The gripping face of a robot finger's last segment has to be soft and must not slip on smooth objects. Measured from the segment's hinge axis, x to the tip and z to the back, the finished finger is 18 mm wide with its front at z = −11.2 at x = 13; 16.6 and −9.6 at x = 24; 15.8 and −9.6 at x = 33.5; 15 and −8.8 at x = 39.5. It closes in a dome at x = 47.5. The rigid segment behind has screw holes that reach down to z = −5.6 as far as x = 30. Everything on the hinge side of a 45° plane, from x = 0.3 at z = 0 forward and down, belongs to the closing joint. The pad meets up to 6 N at the fingertip, indoors. Two go into each hand, 200 a year.

Grip asks for a soft material thick enough to dent round an edge, and the segment behind limits how deep it can go. I cast polyurethane rubber cold onto the printed segment, which bonds it without fasteners.

The floor lies at about z = −6.2 up to x = 31. That leaves 0.6 mm of plastic under the screw holes and about 3.4 mm of rubber at the middle of the segment. Beyond the last hole the floor rises to about z = −2.6 at the end, so the rubber wraps the fingertip, where small things are picked up.

The outside follows the finger's finished form, so there is no step at the flanks. At the hinge end the pad stands nearly square to the finger, and the 45° plane trims its corner so that it does not jam the closing joint. The floor's inner corners have a 4 mm radius.

CAD program (CadQuery, mm):

```python
"""Long finger tip pad."""

import math
import cadquery as cq

length, joint, tip = 47.5, 18.6, 15  # tip length, width at middle joint and tip
FINGER_FULLNESS = 3.2
FINGER_RANGE = 90
NOTCH_GAP = 0.3  # from the hinge to each bevel
STOP_GAP = 0.05  # each backstop face from the hinge
TIP_SCREW_X = 28.5


def even(rows, count, span):
    """Rows at even steps, on curves through the given ones that never overshoot. The first span numbers of a row are lengths."""
    steps = [max(abs(v - u) for u, v in zip(a[:span], b[:span])) for a, b in zip(rows, rows[1:])]
    rates = [[(v - u) / h for u, v in zip(a, b)] for a, b, h in zip(rows, rows[1:], steps)]
    slopes = [rates[0], *([2 * p * q / (p + q) if p * q > 0 else 0 for p, q in zip(a, b)] for a, b in zip(rates, rates[1:])), rates[-1]]
    out = []
    for i in range(count):
        s, k = i * sum(steps) / (count - 1), 0
        while k < len(steps) - 1 and s > steps[k]:
            s, k = s - steps[k], k + 1
        t, h = s / steps[k], steps[k]
        out.append([(1 + 2 * t) * (1 - t) ** 2 * a + t * (1 - t) ** 2 * h * p + t * t * (3 - 2 * t) * b + t * t * (t - 1) * h * q
                    for a, b, p, q in zip(rows[k], rows[k + 1], slopes[k], slopes[k + 1])])
    return out


def oval(n, count):
    """Evenly spaced points (u, v) round a unit outline, from +v toward -u. Fullness n: 2 an ellipse, 5 nearly square."""
    out = []
    for k in range(4):
        turns = [(k + 1 + i / 100) * math.pi / 2 for i in range(101)]
        fine = [(math.cos(t) / (r := (abs(math.cos(t)) ** n + abs(math.sin(t)) ** n) ** (1 / n)), math.sin(t) / r) for t in turns]
        run = [0]
        for a, b in zip(fine, fine[1:]):
            run.append(run[-1] + math.dist(a, b))
        for step in range(count // 4):
            s, i = run[-1] * 4 * step / count, 0
            while run[i + 1] <= s:
                i += 1
            out.append([a + (b - a) * (s - run[i]) / (run[i + 1] - run[i]) for a, b in zip(fine[i], fine[i + 1])])
    return out


def skinned(rings):
    """The smooth solid through rings of points."""
    wires = []
    for ring in rings:
        edge = cq.Edge.makeSpline([cq.Vector(*p) for p in ring], periodic=True, parameters=list(range(len(ring) + 1)))
        wires.append(cq.Wire.assembleEdges([edge]))
    return cq.Workplane(obj=cq.Solid.makeLoft(wires))


def limb(rows, dome, count):
    """A body along x. Rows: x, half width, front z, back z, fullness. Its far end closes over dome."""
    rows = [list(r) for r in rows]
    x, half, front, back, n = rows[-1]
    middle = (front + back) / 2
    for angle in (20, 40, 55, 70, 83):
        ahead, size = dome * math.sin(math.radians(angle)), math.cos(math.radians(angle))
        rows.append([x + ahead, half * size, middle + (front - middle) * size, middle + (back - middle) * size, 2 + (n - 2) * size])
    rings = []
    for x, half, front, back, n in even(rows, count, 4):
        ring = oval(n, 24)
        ring = ring[4:] + ring[:4]  # a seam on the flank
        rings.append([(x, half * u, (front + back + (back - front) * v) / 2) for u, v in ring])
    return skinned(rings)


def prism(points, half):
    """An outline on the XZ plane, drawn out by half to both sides."""
    return cq.Workplane("XZ").polyline(points).close().extrude(half, both=True)


tip_skin = limb(
    [(x, wide / 2, front, back, FINGER_FULLNESS) for x, wide, front, back in [
        (-2, joint, -10.5, 10),
        (13, joint - 0.6, -11.2, 9.5),
        (length / 2, joint - 2, -9.6, 8.4),
        (length - 14, tip + 0.8, -9.6, 7),
        (length - 8, tip, -8.8, 5.6),
    ]],
    8, 20,
)

tip_pad_room = prism(
    [(9, -40), (11.5, -6.3), (TIP_SCREW_X + 2.5, -6.2), (length + 2, -2.2), (length + 30, -2.2), (length + 30, -40)], 30
).edges("|Y").fillet(4)

# What the bevel and the backstop take off a link that runs from the hinge
bevel = prism(
    [(NOTCH_GAP, 0), (NOTCH_GAP + 30 * math.tan(math.radians(FINGER_RANGE / 2)), -30), (-60, -30), (-60, 20), (STOP_GAP, 20), (STOP_GAP, 0)], 40
)

result = tip_skin.intersect(tip_pad_room).cut(bevel)
```
